We need four legs for a bench machine of 18 kg whose motor hangs below its base. The motor's lowest point is 166 mm under the base's underside, and I want at least 25 mm of air beneath it for cables and fingers.

On top, each leg meets a 10 mm plate fixed to the base; an M6 countersunk screw, 25 mm long, comes down through that plate on the leg's axis. Below is a bought rubber foot, 25 mm across and 10 mm high, with an M6 stud 18 mm long. One leg may see 380 N downwards, and a shove on the machine may put 50 N sideways on it. Indoor use.

The length comes first. Plate and foot give 20 mm of the height, so the leg must be at least 166 + 25 - 20 = 171 mm. I make it 180, which leaves 34 mm under the motor.

Bright 6061 bar of 25 mm matches the foot and needs no turning on its outside: the lathe only faces, chamfers and taps the ends. The sideways 50 N at the foot bends the leg with 50 x 0.19 = 9.5 N m, or 6 MPa, so strength is no issue. The wide end face keeps it square against the plate.

Both ends have the same M6 thread, 20 mm deep and drilled to 22. The stud uses 18 mm of it, and the top screw 15. The leg can go in either way up. The 0.5 mm chamfers take off the sharp edges.

CAD program (CadQuery, mm):

```python
"""Leg."""

import cadquery as cq

LEAD = 0.5  # lead-in chamfer
SMALL_LEAD = 0.3
PITCH = {3: 0.5, 4: 0.7, 5: 0.8, 6: 1}
LEG_D = 25
LEG_L = 180
LEG_THREAD = 20


def tapped(body, face, size, depth):
    """A thread at its major diameter; a blind one is drilled two pitches deeper."""
    pitch = PITCH[size]
    return (
        body.faces(face)
        .workplane(origin=(0, 0, 0))
        .cboreHole(size - pitch, size, depth, depth + 2 * pitch)
    )


leg = cq.Workplane("XY").circle(LEG_D / 2).extrude(LEG_L).faces("<Z or >Z").edges().chamfer(LEAD)
leg = tapped(leg, ">Z", 6, LEG_THREAD)
leg = tapped(leg, "<Z", 6, LEG_THREAD)
leg = leg.faces("<Z or >Z").edges(cq.selectors.RadiusNthSelector(0)).chamfer(SMALL_LEAD)

result = leg
```
